- Closes a bearing block and takes the end play out of a worm shaft.
- Datum: the block's outer face. A 12 × 28 × 8 mm angular contact bearing lies 14 mm deep in a 28 mm bore, with the shaft's end flush with it.
- The block is threaded M30 × 1 for the first 10 mm.
- Only the bearing's outer ring may be touched. The inner ring is 17.1 mm across and turns.
- Thrust: up to 1,850 N.
- The setting must be fine, made from outside, and then held by a brass-tipped M4 screw that enters from the side 4.5 mm deep.
- Yearly need: 12, for a dry studio.

End play of a few hundredths calls for a fine adjustment, and the block's thread gives it: ten degrees of turn move the cap 0.03 mm.

The cap is 17 mm long. A 27 mm nose passes the thread and reaches the bearing. Behind it, the M30 × 1 thread engages over 8 mm, which puts it under the locking screw. The last 3 mm stand proud of the block.

A recess 22 mm wide and 2 mm deep keeps the nose off the inner ring and the shaft's end. After chamfers, a ring from 23 to 26 mm touches the bearing. That is 115 mm², so 1,850 N gives 16 MPa.

Two 4 mm holes, 22 mm apart, take a pin spanner, so no hexagon has to be milled. The cap is turned from 303 stainless, whose thread does not corrode, and passivated.

The part in OpenSCAD (millimetres):

```openscad
// Worm cap. Screwed in with a pin spanner until the worm has no end play, then locked by a set screw.
//
// z = 0 is the nose's face on the bearing, 14 mm inside the block's outer face; z points out of the block.

$fn = 96;
eps = 0.01;

LEAD_IN = 0.5;
WORM_BEARING = [12, 17.1, 28, 8];
WORM_FRONT = -58;
FRONT_BLOCK = [-80, -56];
CAP_THREAD = 30;
CAP_PIN_R = 11;
CAP_L = WORM_FRONT - WORM_BEARING[3] - FRONT_BLOCK[0];
CAP_TOP = CAP_L + 3;
NOSE_D = 27;
NOSE_L = 6;
RECESS_D = 22;
RECESS_DEPTH = 2;

// Blind holes that end in the drill's point, sunk from z = 0 of each point.
module drilled(d, depth, points) {
    for (p = points)
        translate(p)
            rotate_extrude()
                polygon([
                    [0, -depth - 0.3 * d],
                    [d / 2, -depth],
                    [d / 2, eps],
                    [0, eps]
                ]);
}

// The nose, the threaded body and the recess in the nose's face, with a chamfer on each proud corner.
module turned() {
    rotate_extrude()
        polygon([
            // outside
            [NOSE_D / 2 - LEAD_IN, 0],
            [NOSE_D / 2, LEAD_IN],
            [NOSE_D / 2, NOSE_L],
            [CAP_THREAD / 2 - LEAD_IN, NOSE_L],
            [CAP_THREAD / 2, NOSE_L + LEAD_IN],
            [CAP_THREAD / 2, CAP_TOP - LEAD_IN],
            [CAP_THREAD / 2 - LEAD_IN, CAP_TOP],
            [0, CAP_TOP],
            // inside
            [0, RECESS_DEPTH],
            [RECESS_D / 2, RECESS_DEPTH],
            [RECESS_D / 2, LEAD_IN],
            [RECESS_D / 2 + LEAD_IN, 0]
        ]);
}

difference() {
    turned();
    drilled(4, 5, [for (side = [1, -1]) [side * CAP_PIN_R, 0, CAP_TOP]]);
}
```
